The fan motor of a small vacuum cleaner hangs from this part, with the impeller just above it. Datum: motor axis; heights in mm from the motor's front face.

- Motor: 24.4 across, 28 g, hanging below. Its boss is up to 6.1 across and 1.2 high. Two M2 threads lie 8.5 either side of the axis, in line with one of the posts.
- Housing: three posts, 5.2 across at the top, end at height 0 on a radius of 26.5, 120 degrees apart. They take 2.2 tapping screws with heads 1.83 high.
- Impeller: 64 across, its disc's underside at 4.6, its hub's end at 2. It turns at 9,000 rpm and must clear everything. It is already fitted when the post screws are driven, through holes in its disc.
- The spiral wall round the impeller comes no closer than radius 35.
- Motor torque is at most 5 mN·m.
- 100,000 a year.

Height is what is scarce: the impeller's hub ends only 2 mm above the motor's face. A flat ABS disc 1.6 mm thick fits below it. The post screws' heads then end at 3.43 mm, about 1.2 mm under the spinning disc.

The motor's boss sits in a 6.15 mm hole, which centres it, and two 2.2 mm holes pass its M2 screws.

The impeller must run true in its spiral, so the screws alone shouldn't locate the plate. Under each screw hole a cup 1.2 mm deep and 5.4 mm across fits over the post's top with about 0.1 mm of play all round. The cups also take the motor's torque.

The disc is 62.2 mm across, just enough to enclose the cups and well clear of the spiral wall. It moulds in two plain halves, parted at the underside.

The model, in CadQuery:

```python
"""Motor plate."""

import math
import cadquery as cq

THIN = 1.6  # wall of the inner mouldings
DRAFT = 0.7
SMALL = 2.2
MOTOR_BOSS_D = 6.1
FAN_SCREW_X = 8.5
PLATE_D = 61
PLATE_SCREW_R = 26.5
SLOPE = math.tan(math.radians(DRAFT))


def turned(*corners):
    """The revolve about z of an outline in (r, z)."""
    return cq.Workplane("XZ").polyline(corners).close().revolve(360, (0, 0, 0), (0, 1, 0))


def post(d, root, tip, lead=0.3):
    """A drafted boss or peg, d across at its chamfered tip."""
    way = math.copysign(lead, tip - root)
    return turned((0, root), (d / 2 + SLOPE * abs(tip - root), root), (d / 2, tip - way), (d / 2 - lead, tip), (0, tip))


def bore(d, mouth, end, lead=0.3):
    """A pin hole with a lead-in at its mouth."""
    way = math.copysign(lead, end - mouth)
    return turned((0, mouth), (d / 2 + lead, mouth), (d / 2, mouth + way), (d / 2, end), (0, end))


plate = turned((0, 0), (PLATE_D / 2 + 0.6, 0), (PLATE_D / 2 + 0.55, THIN), (0, THIN))
plate = plate.cut(bore(MOTOR_BOSS_D + 0.05, 0, THIN))

# cups that centre it on its posts
cup = post(7.8, 0.5, -1.2).cut(bore(5.4, -1.2, 0)).val()
cup_hole = bore(SMALL + 0.3, THIN, 0, 0.2).val()
cup_places = cq.Workplane("XY").polarArray(PLATE_SCREW_R, 90, 360, 3)
plate = plate.union(cup_places.eachpoint(lambda loc: cup.moved(loc)))
plate = plate.cut(cup_places.eachpoint(lambda loc: cup_hole.moved(loc)))

fan_hole = bore(2.2, THIN, 0, 0.2)
for y in (-FAN_SCREW_X, FAN_SCREW_X):
    plate = plate.cut(fan_hole.translate((0, y, 0)))

result = plate
```
